The coil of a small 24 V solenoid needs an outer path that carries its flux from one end ring to the other. Positions are from the outer face of the first ring.

- Rings: 37.2 mm across and 4 mm thick, at 0 to 4 mm and 37 to 41 mm. Each has two opposite ears, 6.3 mm wide, reaching 20.2 mm from the axis. The shell must touch both rings closely and be held by the ears.
- Winding between them: 36.6 mm across with its tape.
- A connection tab 13 mm wide leaves the coil sideways near the first ring, midway between the ears.
- Flux: as much as an armature of 184 mm² steel section carries.
- Plastic is later moulded round everything, so stay within 41 mm diameter.
- 20,000 a year, put together by hand or simple fixture.

An open C does this job without a welded seam. It covers 310° and is rolled to 36.9 mm inside, 0.3 mm under the rings' 37.2 mm, so that it springs onto them and leaves hardly any air gap in the magnetic path. The program shows it sprung on, at 37.2 mm. The open 50° measures 15.7 mm across at the inside, which lets the 13 mm tab out with 1.4 mm on each side.

The steel is 1.8 mm thick. Between the rings its section is π × (20.4² - 18.6²) × 310/360 = 190 mm², slightly more than the armature's 184 mm², so the shell is not the bottleneck. The outside comes to 40.8 mm, within the room for the moulding.

Each end has two notches, 20° wide and 4 mm deep, for the rings' ears. The ears fit with under 0.2 mm of play at the inside and trap the shell lengthwise and in rotation until the plastic is moulded.

DC01 is soft, magnetic and easy to roll. The notched blank is stamped flat from strip and then rolled.

The part in CadQuery (millimetres):

```python
"""Yoke shell."""

import cadquery as cq

YOKE_L = 41
YOKE_D = 37.2
YOKE_T = 4
SHELL_T = 1.8
SHELL_ARC = 310
EAR_NOTCH = 20


def section(points):
    """The half section of a round piece about z, from (diameter, z) points."""
    return cq.Workplane("XZ").polyline([(d / 2, z) for d, z in points]).close()


def shell_sector(middle, arc, length, bore=YOKE_D):
    return (
        section([(bore, 0), (YOKE_D + 2 * SHELL_T, 0), (YOKE_D + 2 * SHELL_T, length), (bore, length)])
        .revolve(arc, (0, 0, 0), (0, 1, 0))
        .rotate((0, 0, 0), (0, 0, 1), middle - arc / 2)
    )


shell = shell_sector(180, SHELL_ARC, YOKE_L)
for z in (0, YOKE_L - YOKE_T):
    for middle in (90, 270):
        shell = shell.cut(shell_sector(middle, EAR_NOTCH, YOKE_T).translate((0, 0, z)))

result = shell
```
